- Closes the inner face of a wheel-drive chain case, so that neither cloth nor fingers reach the chain. It covers the part ahead of a cross shaft; another lid covers the rest.
- Datum: front wheel axle, in mm (back, up). The case wall is 2 mm thick. Its centre line runs (762, −65), (762, 100), (722, 265), (386, 265), (−102, 64), (−102, −65), and is open below, where the table's top lies at −80. The chain's lower run reaches down to −56, 28 mm behind the lid.
- The cross shaft, 35 mm in diameter, turns at (666, 200). It stays in place when the lid comes off.
- Two 12 mm posts for M6 screws end level with the wall, at (166, 0) and (546, 110).
- The nearest turning part is 12 mm behind the lid.
- A hand may lean on it with 100 N.
- 80 a year, half for each side of the machine.

The lid must leave the machine while the shaft stays, so it ends in a straight edge half a millimetre ahead of the shaft's centre. Half of a 42 mm hole is cut into that edge and leaves 3.5 mm around the turning shaft.

But for the lower edge, the rest of the outline follows the outside of the case wall. The lid therefore rests on the wall along its front and top as well as on the two posts, and 12 mm remain before anything moves. But nothing backs its lower rear corner, 210 mm outside the line through the posts. A hand there tips the top off the wall, and only the sheet's grip at the posts resists 100 N × 210 mm = 21 Nm. In a sheet of 2 mm, like the wall's, even 50 mm bending at each post would give 21 000 / (100 × 2² / 6) = 315 MPa, and mild steel yields at 235 MPa. The lid is therefore 4 mm thick. Even if the nearer post takes all of the moment through only 40 mm of sheet, that is 21 000 / (40 × 4² / 6) = 197 MPa, still under the yield.

The lower edge must keep fingers out. Following the wall, it would end at −66 and leave a slot of 14 mm over the table with the chain 28 mm behind, where ISO 13857 asks for 120 mm. This edge therefore comes down by 8 mm more, to −74; the 6 mm slot that is left needs only 10 mm. The case's end walls and the other lid end at about −66, so their designers are asked to bring them down by 8 mm too.

It is a flat laser-cut blank of about 769 × 340 mm, with two 6.6 mm holes and no folds. Being flat, it can be turned over to fit the opposite side, so one drawing covers both. Its outline is broken by 0.3 mm because cloth and hands pass it, and it is powder coated against rust.

The part in FreeCAD (millimetres):

```python
"""Chain guard."""

import math
import FreeCAD as App
import Part
from FreeCAD import Vector

CLEAR = {3: 3.4, 4: 4.5, 5: 5.5, 6: 6.6, 8: 9, 10: 11}  # ISO 273 medium
EDGE_BREAK = 0.3  # on cut edges that a hand or a cable meets; with edge=0 a piece is as the laser leaves it
TABLE_H = 880
WHEEL_D = 160
AXLE_Z = TABLE_H + WHEEL_D / 2
WHEELS = ((334, AXLE_Z), (1000, AXLE_Z))
TRAVEL_AXIS = (1000, 1160)
GUARD_T = 2  # the case's wall
GUARD_LID_T = 4  # for a hand at the lower rear corner, which nothing backs
GUARD_SCREWS = ((500, 960), (880, 1070))
CASE_R = 6
CASE_RIM = [(1096, 895), (1096, 1060), (1056, 1225), (720, 1225), (232, 1024), (232, 895)]  # centre line of the chain case's wall
GUARD_RIM = [(1096, 887), *CASE_RIM[1:-1], (232, 887)]  # the lid reaches 8 lower, to keep fingers out
SHAFT_TUBE_D = 35


def about(datum, points):
    """Side-view places, measured from a piece's own datum."""
    return [(p[0] - datum[0], p[1] - datum[1], *p[2:]) for p in points]


def outline(corners, inset=0):
    """A face through corners (x, y, radius), anticlockwise, drawn in by inset."""
    points = [Vector(x, y, 0) for x, y, radius in corners]
    arcs = []
    for k, here in enumerate(points):
        radius = corners[k][2]
        come = (here - points[k - 1]).normalize()
        go = (points[(k + 1) % len(points)] - here).normalize()
        hand, inward = math.copysign(1, come.cross(go).z), (go - come).normalize()
        centre = here + inward * (radius / math.sqrt((1 + come.dot(go)) / 2))
        r = radius - hand * inset
        arcs.append((centre + Vector(come.y, -come.x, 0) * (hand * r), centre - inward * r, centre + Vector(go.y, -go.x, 0) * (hand * r)))
    edges = []
    for k, arc in enumerate(arcs):
        edges.append(Part.LineSegment(arcs[k - 1][2], arc[0]).toShape())
        edges.append(Part.Arc(*arc).toShape())
    return Part.Face(Part.Wire(edges))


def break_rim(plate, edge):
    """Chamfers the outline on both sides of the plate."""
    if not edge:
        return plate
    sides = [f for f in plate.Faces if abs(f.normalAt(0, 0).z) > 0.99]
    return plate.makeChamfer(edge, [e for f in sides for e in f.OuterWire.Edges])


def pierce(plate, places, d):
    """Round holes through the plate."""
    return plate.cut([Part.makeCylinder(d / 2, GUARD_LID_T + 2, Vector(x, y, -1)) for x, y in places])


def lid_outline():
    return outline([(*p, CASE_R + GUARD_T / 2) for p in about(WHEELS[0], GUARD_RIM)], -GUARD_T / 2)


edge = EDGE_BREAK
way = -1

shaft = about(WHEELS[0], [TRAVEL_AXIS])[0]
lid = lid_outline().extrude(Vector(0, 0, GUARD_LID_T))
lid = pierce(lid, [shaft], SHAFT_TUBE_D + 7)
lid = pierce(lid, about(WHEELS[0], GUARD_SCREWS), CLEAR[6])
lid = lid.cut(Part.makeBox(200, 400, GUARD_LID_T + 2, Vector(shaft[0] + way / 2, -100, -1)))
lid = break_rim(lid, edge)

result = lid
Part.show(result)
```
